The housing of a rotary indexer for milling tables carries a level spindle, its worm drive and an air clamp. Dimensions are in mm from base, back face and spindle axis.

- Spindle: 135 high. From the back: rear cover 186 across, seated at 9; piston 160, pressing 148 discs on a stop at 37.2; wheel 139.6, 56 to 74; bearing 120 x 16 from 84; retainer 160, to 114.
- Worm tube: 46 across, 56 at its collar and end clamp, square to the spindle, 55 high, 63.5 forward. Two M6 screws roll it from behind, 79 right of the spindle, 44.5 and 65.5 high.
- Gear case: flat joint, 115 right. Air arrives through it, 17 forward, 187 high. The 22 motor shaft reaches in through it to 104 right, 78.2 forward, 104.3 high. Its oil returns to the housing 65 forward, 21.5 high.
- Worm end cover: 80 across, on the tube's axis, seated 96 left.
- Home sensor: M8x1, 49 forward, aimed at the spindle axis from the right, 30 degrees above level.
- Index block: 50 wide, 85 to 117 forward, seated 222 high.
- Work: 180 across, 75 kg. Hold 150 N m; air 6 bar.
- Table: 22 key groove along the spindle; ordinary clamps.
- Oil inside, flood coolant outside.
- Height limit 310; 300 a year.

This housing needs closed oil rooms, and two bores that cross squarely with their axes 80 mm apart in height. It is grey iron, sand cast face down. Cores form the rooms, because the one round the wheel is 182 mm wide and lies behind a 160 mm bore. The outside has 1 degree of draft, and the machined faces carry stock. Both axes are bored in one set-up, so that worm and wheel meet truly.

The 160 mm bore steps down to 140 mm at the clamp's stop, which gives the 148 mm discs a ring 4 mm wide to press on. Behind the piston the cylinder opens to 163 mm. Air enters there, so the piston's O-ring never rubs across the port.

In front, the casting is cut back to 200 mm diameter, 10 mm clear of the work all round. A 100 x 31 mm slot in the foot and a pocket in the back take the table clamps.

CAD program (build123d, mm):

```python
"""Body."""

from math import cos, dist, radians, sin, tan
from build123d import *

PITCH = {3: 0.5, 4: 0.7, 5: 0.8, 6: 1, 8: 1.25, 10: 1.5}
CORE = {3: 2.5, 4: 3.3, 5: 4.2, 6: 5, 8: 6.8, 10: 8.5}
THREAD_DEPTH = {3: 7, 4: 10, 5: 11, 6: 12, 8: 19, 10: 21}
G18 = (9.73, 0.907)
G14 = (13.16, 1.337)
EDGE_BREAK = 0.4  # chamfer on the cut edges that a hand meets
CENTRE_HEIGHT = 135
BODY_LEFT, BODY_RIGHT, BODY_TOP, BODY_FRONT = -106, 115, 233, 106
BODY_CORNER, DRAFT, STOCK = 12, 1, 3
FLANGE_X, FLANGE_FRONT, PAD_WIDTH = 84, 123, 60
BOSS_D, BOSS_FRONT, SWING_D = 178, 114, 200
FOOT_RIGHT, FOOT_FRONT, FOOT_TOP, RIB_INSIDE = 101, 170, 23, 79
RIB_TOP, RIB_SLOPE = 82, [(78, 119, 15), (52, 143, 15)]  # height, station, radius
LEDGE_BACK, LEDGE_TOP = 149, 15
FOOT_SLOT = (100, 31, 5, -126)  # length, width, corner, y
TOP_SLOT, TOP_SLOT_FLOOR = (142, 21, 4, -44), 221
POCKET_SIDE, POCKET_DEPTH = [(66, 17.5, 7), (66, 53, 7), (26, 36, 40)], 24
GROOVE_WIDTH, GROOVE_DEPTH, KEY_SCREWS = 22, 5, (-13, -158)  # the user fits stepped keys that suit the table's T-slots
EYE_AT = (51, -78, 231)
EYE_SEAT_D = 22
CHAMBER = [(-90, -48, 15), (92, -48, 15), (92, 17, 15), (66, 62, 15), (0, 75, 15), (-90, 75, 15)]
SUMP = [(-50, 15, 10), (56, 15, 10), (56, 56, 10), (-50, 56, 10)]
CHAMBER_BACK, CHAMBER_FRONT, SUMP_FRONT = 44, 78, 94
FILLER_STATION, BREATHER_AT, DRAIN_AT, DRAIN_PORT, DRAIN_D, RETURN_Z, RETURN_D = 47.5, (-58, -45), (-90, 15), 14, 8, 21.5, 6  # oil ways
NIPPLE_WELL, GREASE_WAY_D = (12, 11), 3
LEAD_IN, LEAD_IN_ANGLE = 1.5, 30  # at the mouths of bores for O-rings and the main bearing
BLOCK_WIDTH = 50
BLOCK_BACK = 85
BLOCK_FRONT = 117
BLOCK_FLOOR = 222
BLOCK_CORNER = 7
BLOCK_SCREWS = [(-19, -96), (19, -96)]
NAMEPLATE_AT = (53, 190)
RIVET_D = 2
RIVET_DEPTH = 6
RIVETS = [(u, v) for u in (-36, 36) for v in (-16, 16)]
BEARING_D = 120
BEARING_BACK = 84
BEARING_FRONT = 100
WEB_BORE = 112
RETAINER_FLOOR = 101.7
WHEEL_ROOM = 140
BRAKE_FACE = 37.2
PLATE_PIN_HOLE = (4, 6.5)
PLATE_PIN_R = 77
PLATE_PIN_ANGLES = (75, 225, 315)
CYLINDER_D = 160
GALLERY_D, GALLERY_END = 163, 19.2  # the air enters this wider step, where the piston's O-ring passes clear of the port
COVER_D = 186
COVER_SEAT = 9
MODULE = 1.5
WHEEL_WIDTH = 18
CENTRES = 80
WORM_STATION = 65
WHEEL_FRONT = WORM_STATION + WHEEL_WIDTH / 2
ECCENTRIC = 1.5
TUBE_D = 46
TUBE_END = -72
TUBE_MOUTH_D = 56
TUBE_SEAT = 98
CLAMP_SEAT = TUBE_END - 0.3
ADJUSTER_X = 79
ADJUSTER_SPREAD = 10.5
LOCK_RECESS = (17, 9)
END_COVER_D = 80
END_COVER_SEAT = -96
GEAR_TEETH = 34
SENSOR_ANGLE = 30
SENSOR_STATION = 49
SENSOR_SEAT_R = 104
SENSOR_WELL = 20
MOTOR_LEAN = 15
SHAFT_ROOM = (32, 14)
AIR_AT = (-17, 187)
AIR_D = 5
AIR_PORT_D = 4
PLATE_SCREWS = [(-14, 70), (-108, 20), (-16, 218), (-100, 205)]


def polar(radius, angle, centre=(0, 0)):
    return centre[0] + radius * cos(radians(angle)), centre[1] + radius * sin(radians(angle))


def bolt_circle(d, count, start=0, centre=(0, 0)):
    return [polar(d / 2, start + 360 * i / count, centre) for i in range(count)]


def symmetric(side, middle=0):
    return [(middle + way * u, v, radius) for way in (1, -1) for u, v, radius in side[::way]]


WORM_AT = (-WORM_STATION, CENTRE_HEIGHT - CENTRES)
TUBE_AT = (WORM_AT[0] + ECCENTRIC, WORM_AT[1])
MOTOR_AT = polar(MODULE * GEAR_TEETH, 90 + MOTOR_LEAN, WORM_AT)
RETAINER_SCREWS = bolt_circle(143, 6)
COVER_SCREWS = bolt_circle(174, 8)
PLATE_PINS = [polar(PLATE_PIN_R, angle) for angle in PLATE_PIN_ANGLES]
END_COVER_SCREWS = bolt_circle(67, 4, 45)
ADJUSTERS = [(ADJUSTER_X, WORM_AT[1] + side * ADJUSTER_SPREAD) for side in (-1, 1)]
SPINDLE_LINE = Location(Plane.XZ) * Pos(0, CENTRE_HEIGHT)
SIDE = Location(Plane.YZ)
TUBE_LINE = SIDE * Pos(*TUBE_AT)
MOTOR_LINE = SIDE * Pos(*MOTOR_AT)
SENSOR_LINE = Pos(0, -SENSOR_STATION, CENTRE_HEIGHT) * Rot(Y=90 - SENSOR_ANGLE)
NAME_SEAT = Pos(BODY_LEFT, STOCK) * Rot(Z=DRAFT - 90) * Rot(X=90) * Pos(STOCK) * Pos(*NAMEPLATE_AT)
FRONT, FLIP = Location(Plane.XZ), Rot(X=180)
NIPPLE_MOUTH = Pos(0, -(BEARING_BACK + BEARING_FRONT) / 2, BLOCK_FLOOR)
NIPPLE_SEAT = NIPPLE_MOUTH * Pos(Z=-NIPPLE_WELL[1])
FILLER, BREATHER, DRAIN = Pos(0, -FILLER_STATION, TOP_SLOT_FLOOR), Pos(*BREATHER_AT, TOP_SLOT_FLOOR), SIDE * Pos(*DRAIN_AT, BODY_LEFT) * FLIP
UP, DOWN = (Align.CENTER, Align.CENTER, Align.MIN), (Align.CENTER, Align.CENTER, Align.MAX)


def on(frame, points, level=0, facing=Rot()):
    return [frame * Pos(u, v, level) * facing for u, v in points]


def block_corners(play, front):
    half = BLOCK_WIDTH / 2 + play
    return [(-half, -front), (half, -front), (half, play - BLOCK_BACK, BLOCK_CORNER), (-half, play - BLOCK_BACK, BLOCK_CORNER)]


BLOCK_SEAT = block_corners(0.1, BLOCK_FRONT + 10)
REAR_MOUTH, FRONT_MOUTH = SPINDLE_LINE * FLIP, SPINDLE_LINE * Pos(Z=BOSS_FRONT)
RIGHT_MOUTH, LEFT_MOUTH = TUBE_LINE * Pos(Z=BODY_RIGHT), TUBE_LINE * Pos(Z=BODY_LEFT) * FLIP
BODY_BORES = [(REAR_MOUTH, WEB_BORE, BOSS_FRONT), (REAR_MOUTH, WHEEL_ROOM, WHEEL_FRONT + 2), (REAR_MOUTH, CYLINDER_D, BRAKE_FACE),
              (REAR_MOUTH, GALLERY_D, GALLERY_END), (REAR_MOUTH, COVER_D + 1, COVER_SEAT),
              (FRONT_MOUTH, BEARING_D, BOSS_FRONT - BEARING_BACK), (FRONT_MOUTH, CYLINDER_D, BOSS_FRONT - RETAINER_FLOOR),
              (RIGHT_MOUTH, TUBE_D, BODY_RIGHT - BODY_LEFT), (RIGHT_MOUTH, TUBE_MOUTH_D, BODY_RIGHT - TUBE_SEAT),
              (LEFT_MOUTH, TUBE_MOUTH_D, CLAMP_SEAT - BODY_LEFT), (LEFT_MOUTH, END_COVER_D, END_COVER_SEAT - BODY_LEFT)]
BODY_LEAD_INS = [(REAR_MOUTH * Pos(Z=-COVER_SEAT), GALLERY_D), (REAR_MOUTH * Pos(Z=-GALLERY_END), CYLINDER_D),
                 (FRONT_MOUTH, CYLINDER_D), (SPINDLE_LINE * Pos(Z=RETAINER_FLOOR), BEARING_D), (RIGHT_MOUTH, TUBE_MOUTH_D),
                 (TUBE_LINE * Pos(Z=TUBE_SEAT), TUBE_D), (TUBE_LINE * Pos(Z=END_COVER_SEAT) * FLIP, TUBE_MOUTH_D)]
BODY_RECESSES = [(MOTOR_LINE * Pos(Z=BODY_RIGHT), *SHAFT_ROOM), (Pos(*EYE_AT) * Pos(Z=2), EYE_SEAT_D, 2),
                 (NIPPLE_MOUTH, *NIPPLE_WELL), (SENSOR_LINE * Pos(Z=SENSOR_SEAT_R + 36), SENSOR_WELL, 36),
                 *[(mouth, *LOCK_RECESS) for mouth in on(FRONT, ADJUSTERS, 0, FLIP)]]
BODY_DRILLINGS = [(on(SIDE, [AIR_AT], BODY_RIGHT), AIR_D, 40), (on(SIDE, [AIR_AT], BODY_RIGHT - 40), AIR_PORT_D, 16),
                  (on(NAME_SEAT, RIVETS), RIVET_D, RIVET_DEPTH), ([NIPPLE_SEAT], GREASE_WAY_D, 18),
                  ([DRAIN * Pos(Z=-DRAIN_PORT)], DRAIN_D, 50),
                  (on(SIDE, [(WORM_AT[0], RETURN_Z)], BODY_RIGHT), RETURN_D, 64)]  # the gear case drains into the sump
BODY_DOWELS = on(SPINDLE_LINE, PLATE_PINS, BRAKE_FACE, FLIP)
BODY_TAPPINGS = [(on(SPINDLE_LINE, COVER_SCREWS, COVER_SEAT, FLIP), 5), (on(SPINDLE_LINE, RETAINER_SCREWS, RETAINER_FLOOR), 5),
                 (on(TUBE_LINE, END_COVER_SCREWS, END_COVER_SEAT, FLIP), 5), (on(SIDE, PLATE_SCREWS, BODY_RIGHT), 8),
                 (on(Pos(), BLOCK_SCREWS, BLOCK_FLOOR), 4), ([Pos(*EYE_AT)], 10)]
BODY_PORTS = [(on(FRONT, ADJUSTERS, LOCK_RECESS[1], FLIP), (6, 1), 40), ([SENSOR_LINE * Pos(Z=SENSOR_SEAT_R)], (8, 1), 36),
              ([Pos(0, y, GROOVE_DEPTH) * FLIP for y in KEY_SCREWS], (6, 1), 18), ([NIPPLE_SEAT], (6, 1), 10),
              ([FILLER], G14, 20), ([BREATHER], G18, 22), ([DRAIN], G18, DRAIN_PORT)]


def chamfered(section):
    """The (radius, station) corners of a section, with its chamfers cut."""
    corners, points = [(p[0] / 2, p[1]) for p in section], []
    for i, here in enumerate(corners):
        if len(section[i]) == 2:
            points.append(here)
            continue
        for other in (corners[i - 1], corners[(i + 1) % len(corners)]):
            points.append(tuple(a + (b - a) * section[i][2] / dist(here, other) for a, b in zip(here, other)))
    return points


def outline(points):
    with BuildSketch() as sketch:
        with BuildLine():
            Polyline([p[:2] for p in points], close=True)
        make_face()
        for u, v, radius in (p for p in points if len(p) == 3):
            fillet(sketch.vertices().sort_by_distance((u, v, 0))[0], radius)
    return sketch.sketch


def turn(section, mode=Mode.ADD):
    revolve(Plane.XZ * outline(chamfered(section)), Axis.Z, mode=mode)


def drill(d, depth):
    Cylinder(d / 2, depth, align=DOWN, mode=Mode.SUBTRACT)


def drill_depth(size, depth=None):
    return (depth or THREAD_DEPTH[size]) + 2.5 * PITCH[size]


def tap(size, depth=None):
    drill(size, depth or THREAD_DEPTH[size])
    drill(CORE[size], drill_depth(size, depth))


def slot_corners(length, width, corner, y):
    return [(u * length / 2, y + v * width / 2, corner) for u, v in ((-1, -1), (1, -1), (1, 1), (-1, 1))]


def body_casting():
    """The outside as cast, with stock on back, base, motor side, ledge and boss. It is built lying on its back."""
    far, root = 250, BODY_FRONT - 5
    lean = (root + STOCK) * tan(radians(DRAFT))
    left, high, right, low = BODY_LEFT + lean, BODY_TOP - lean, BODY_RIGHT + 2 * STOCK, -2 * STOCK
    with BuildPart() as foot:
        ribs = outline([(left, low + lean), (FOOT_RIGHT, low + lean), (FOOT_RIGHT, far), (RIB_INSIDE, far),
                        (RIB_INSIDE, FOOT_TOP, 5), (-RIB_INSIDE, FOOT_TOP, 5), (-RIB_INSIDE, far), (left, far)])
        extrude(Plane.XY.offset(root) * ribs, 80, taper=DRAFT)
        slope = outline([(-far, root), (RIB_TOP, root), *RIB_SLOPE, (LEDGE_TOP + STOCK, LEDGE_BACK),
                         (LEDGE_TOP + STOCK - 1, FOOT_FRONT), (-far, FOOT_FRONT)])
        extrude(Plane.YZ * slope, far, both=True, mode=Mode.INTERSECT)
        fillet([foot.edges().sort_by_distance((x, 35, LEDGE_BACK))[0] for x in (left, RIB_INSIDE, FOOT_RIGHT)], 3)
    with BuildPart() as casting:
        plan = outline([(-far, -STOCK), (far, -STOCK), (far, FLANGE_FRONT), (FLANGE_X + 11, FLANGE_FRONT, 10),
                        (FLANGE_X, BODY_FRONT, 14), (-far, BODY_FRONT)])
        extrude(Plane.XZ * plan, far, both=True)
        back = outline([(BODY_LEFT, low), (right, low), (right, BODY_TOP), (BODY_LEFT, BODY_TOP, BODY_CORNER)])
        extrude(Plane.XY.offset(-STOCK) * back, FOOT_FRONT, taper=DRAFT, mode=Mode.INTERSECT)
        fillet(casting.edges().sort_by_distance((0, BODY_TOP, BODY_FRONT))[0], 4)
        add(foot)
        fillet(casting.edges().sort_by_distance((0, FOOT_TOP, BODY_FRONT))[0], 3)
        # boss round the spindle, and the pad of the index block
        r, face = BOSS_D / 2, BOSS_FRONT + STOCK
        boss = outline([(0, root), (r + 4.5, root), (r + 4.5, BODY_FRONT), (r, BODY_FRONT, 4), (r - 0.5, face), (0, face)])
        revolve(Pos(0, CENTRE_HEIGHT) * FRONT * boss, Axis((0, CENTRE_HEIGHT, 0), (0, 0, 1)))
        pad = outline([(-PAD_WIDTH / 2, high - 20), (PAD_WIDTH / 2, high - 20), (PAD_WIDTH / 2, high, 3), (-PAD_WIDTH / 2, high, 3)])
        extrude(Plane.XY.offset(root) * pad, face - root, taper=DRAFT)
    return FRONT * casting.part


def body_pocket():
    """The cored clamp pocket in the back."""
    with BuildPart() as pocket:
        extrude(Plane.XY.offset(-STOCK) * outline(symmetric(POCKET_SIDE)), POCKET_DEPTH + STOCK, taper=DRAFT)
        fillet(pocket.faces().sort_by(Axis.Z)[-1].edges(), 3)
    return FRONT * pocket.part


def body_chamber():
    """The cored oil room round the worm wheel"""
    with BuildPart() as chamber:
        extrude(Plane.XY.offset(CHAMBER_BACK) * outline(CHAMBER), CHAMBER_FRONT - CHAMBER_BACK)
        fillet(chamber.edges().filter_by(Plane.XY), 5)
    return SPINDLE_LINE * chamber.part


def body_sump():
    """The cored oil bath under the worm"""
    with BuildPart() as sump:
        extrude(Plane.XY.offset(CHAMBER_BACK) * outline(SUMP), SUMP_FRONT - CHAMBER_BACK)
        fillet(sump.edges().filter_by(Plane.XY), 5)
    return FRONT * sump.part


def body_relief():
    """A cored ring with sloped sides, which takes the tube's O-ring past the adjusting screws' holes"""
    flank = [(0, 13), (TUBE_D - 8, 13), (TUBE_D + 5, 4)]
    return TUBE_LINE * turned([(d, ADJUSTER_X - way * u) for way in (1, -1) for d, u in flank[::way]])


def turned(section):
    with BuildPart() as part:
        turn(section)
    return part.part


casting, cored = body_casting(), [body_chamber(), body_sump(), body_relief(), body_pocket()]
with BuildPart() as body:
    add(casting)
    add(cored, mode=Mode.SUBTRACT)
    # base, back, motor side, boss and clamping ledge
    split(bisect_by=Plane.XY)
    split(bisect_by=Plane.XZ)
    split(bisect_by=Plane.YZ.offset(BODY_RIGHT), keep=Keep.BOTTOM)
    with Locations(SPINDLE_LINE * Pos(Z=BOSS_FRONT) * FLIP):
        drill(SWING_D, 40)
    with Locations((0, -LEDGE_BACK, LEDGE_TOP)):
        Box(300, 30, 20, align=(Align.CENTER, Align.MAX, Align.MIN), mode=Mode.SUBTRACT)
    # key groove, bolt slot, clamp slot, seat of the index block
    Box(GROOVE_WIDTH, 3 * FOOT_FRONT, GROOVE_DEPTH, align=UP, mode=Mode.SUBTRACT)
    extrude(outline(slot_corners(*FOOT_SLOT)), FOOT_TOP + 5, mode=Mode.SUBTRACT)
    extrude(Plane.XY.offset(TOP_SLOT_FLOOR) * outline(slot_corners(*TOP_SLOT)), 20, mode=Mode.SUBTRACT)
    extrude(Plane.XY.offset(BLOCK_FLOOR) * outline(BLOCK_SEAT), 20, mode=Mode.SUBTRACT)
    for mouth, d, depth in BODY_BORES + BODY_RECESSES:
        with Locations(mouth):
            drill(d, depth)
    for mouth, d in BODY_LEAD_INS:
        with Locations(mouth):
            Cone(d / 2, d / 2 + LEAD_IN * tan(radians(LEAD_IN_ANGLE)), LEAD_IN, align=DOWN, mode=Mode.SUBTRACT)
    with Locations(BODY_DOWELS):
        drill(*PLATE_PIN_HOLE)
    for mouths, d, depth in BODY_DRILLINGS:
        with Locations(mouths):
            drill(d, depth)
            with Locations((0, 0, -depth)):  # the drill's point
                Cone(0, d / 2, 0.3 * d, align=DOWN, mode=Mode.SUBTRACT)
    for mouths, size in BODY_TAPPINGS:
        with Locations(mouths):
            tap(size)
    for mouths, (d, _), depth in BODY_PORTS:
        with Locations(mouths):
            drill(d, depth)
    # edge breaks: round back, base, ledge, toe and boss, and at the mouths of both slots, the end cover's seat and the drain
    back, ledge, toe, boss = (body.faces().sort_by_distance(place)[0] for place in (
        (0, 0, BODY_TOP - 2), (0, 2 - FOOT_FRONT, LEDGE_TOP), (0, -FOOT_FRONT, LEDGE_TOP - 2), (0, -BOSS_FRONT, BLOCK_FLOOR - 2)))
    rims = [body.edges().sort_by_distance(place)[0] for place in (
        (TOP_SLOT[0] / 2, TOP_SLOT[3], BODY_TOP), (FOOT_SLOT[0] / 2, FOOT_SLOT[3], FOOT_TOP),
        (LEFT_MOUTH * Pos(END_COVER_D / 2)).position, DRAIN.position)]
    chamfer([*back.edges(), *body.edges().group_by(Axis.Z)[0], *ledge.edges().sort_by(Axis.Y)[:-1], *toe.edges(),
             *boss.outer_wire().edges(), *rims], EDGE_BREAK)

result = body.part
```
